- The shin of a small walking robot: joins the knee servo's output to the ankle servo's.
- Datum: knee axis, along x; y forward, z up. The ankle axis is parallel, at z = -77.
- At each axis: a servo horn face 20.5 to one side, four M2 on a 16 circle; on the other side an idler journal 7.8 in diameter, from 19.5 to a shoulder at 22.4.
- The knee folds 130 degrees, bringing the thigh up behind the shin. The thigh's lower end sweeps a 21 mm radius round the knee.
- The ankle turns ±60 degrees. Its box has a front face 24.6 ahead of the ankle axis, and its upper front corner sweeps 25 mm.
- A mated cable plug, 22 wide, 11.6 high and 5.2 deep, has to be held inside, near mid-length.
- Load: drive stall, 1.8 N m at either end.
- Volume: 60 a year.

Both ends need an arm on each side of a servo, and the back must stay open for the thigh. So the shin is a channel with its web in front, folded from laser-cut 1.52 mm 5052-H32, 41 mm inside.

The web's outer face is at y = 21.5, and it runs only from z = -24 to -50. Its top edge is 31 mm from the knee axis, outside the thigh's 21 mm sweep. With the ankle turned up 60 degrees, the box's front face stays 9 mm from the web's lower edge.

Each arm has 23 mm eyes and a long slot that leaves a strip on either side. Near the slot's lower end, where they are weakest, the strips' centres are 18 mm apart: 1.8 N m makes 100 N in each, and the smaller, 3.2 x 1.52 mm at its narrowest, sees 21 MPa.

Two slots in the web take a tie round the plug. Two windows beside them save weight.

The part in CadQuery (millimetres):

```python
"""Shin channel."""

import math
import cadquery as cq

SHEET = 1.52  # 5052-H32
BEND = SHEET  # inside radius
PLAY = 0.3  # round a printed or laser-cut seat
M2_FIT = 2.1
TIE_WIDE = 2.5
TIE_T = 0.8
HORN_FACE = 20.5
HORN_CIRCLE = 16.0
PILOT_D = 8.0
HORN_HOLES = [(HORN_CIRCLE / 2 * math.cos(math.radians(a)), HORN_CIRCLE / 2 * math.sin(math.radians(a))) for a in (45, 135, 225, 315)]
YOKE_OUT = HORN_FACE + SHEET
YOKE_R = 11.5
SHIN = 77.0
SHIN_WEB = 21.5
SHIN_SPAN = (24.0, 50.0)
SHIN_PLUG, SHIN_PLUG_Z = (22.0, 5.2, 11.6), -sum(SHIN_SPAN) / 2  # MR30, mated

top, bottom = (-z for z in SHIN_SPAN)
side = cq.Workplane("YZ", origin=(-YOKE_OUT, 0, 0))
back = cq.Workplane("XZ", origin=(0, SHIN_WEB, SHIN_PLUG_Z))

# The side outline, full width, with the outside of the bends
web = (
    side.polyline([(SHIN_WEB, top), (SHIN_WEB - 6, top), (0, top + 16), (0, bottom - 16), (SHIN_WEB - 6, bottom), (SHIN_WEB, bottom)])
    .close()
    .extrude(2 * YOKE_OUT)
    .edges("|X")
    .edges(">>Y[-2]")
    .fillet(2)
    .edges("|Z and >Y")
    .fillet(BEND + SHEET)
)
arms = side.center(0, -SHIN / 2).slot2D(SHIN + 2 * YOKE_R, 2 * YOKE_R, 90).extrude(2 * YOKE_OUT)

# The inside of the channel
inside = (
    cq.Workplane("XY", origin=(0, SHIN_WEB - SHEET, -SHIN / 2))
    .box(2 * HORN_FACE, 50, SHIN + 4 * YOKE_R, centered=(True, False, True))
    .translate((0, -50, 0))
    .edges("|Z and >Y")
    .fillet(BEND)
)
shin = web.union(arms).cut(inside)

# Long openings in the legs
shin = shin.cut(side.center(2, -SHIN / 2).slot2D(SHIN - 50 + 13, 13, 90).extrude(2 * YOKE_OUT))

# Windows and cable tie slots in the web
windows = back.pushPoints([(-9.5, 0), (9.5, 0)]).rect(9, top - bottom - 12).extrude(2 * SHEET).edges("|Y").fillet(3)
tie_v0, tie_v1 = SHIN_PLUG[2] / 2 - PLAY, SHIN_PLUG[2] / 2 + TIE_T + 0.5
tie_slots = (
    back.pushPoints([(0, s * (tie_v0 + tie_v1) / 2) for s in (-1, 1)])
    .rect(TIE_WIDE + 2 * PLAY, tie_v1 - tie_v0)
    .extrude(2 * SHEET)
    .edges("|Y")
    .fillet(0.4)
)
shin = shin.cut(windows).cut(tie_slots)

# Four M2 on a 16 circle round a pilot hole: the bus servo's horn
pilots = side.pushPoints([(0, 0), (0, -SHIN)]).circle(PILOT_D / 2).extrude(2 * YOKE_OUT)
screws = side.pushPoints([(u, v + z) for z in (0, -SHIN) for u, v in HORN_HOLES]).circle(M2_FIT / 2).extrude(2 * YOKE_OUT)
shin = shin.cut(pilots).cut(screws)

result = shin
```
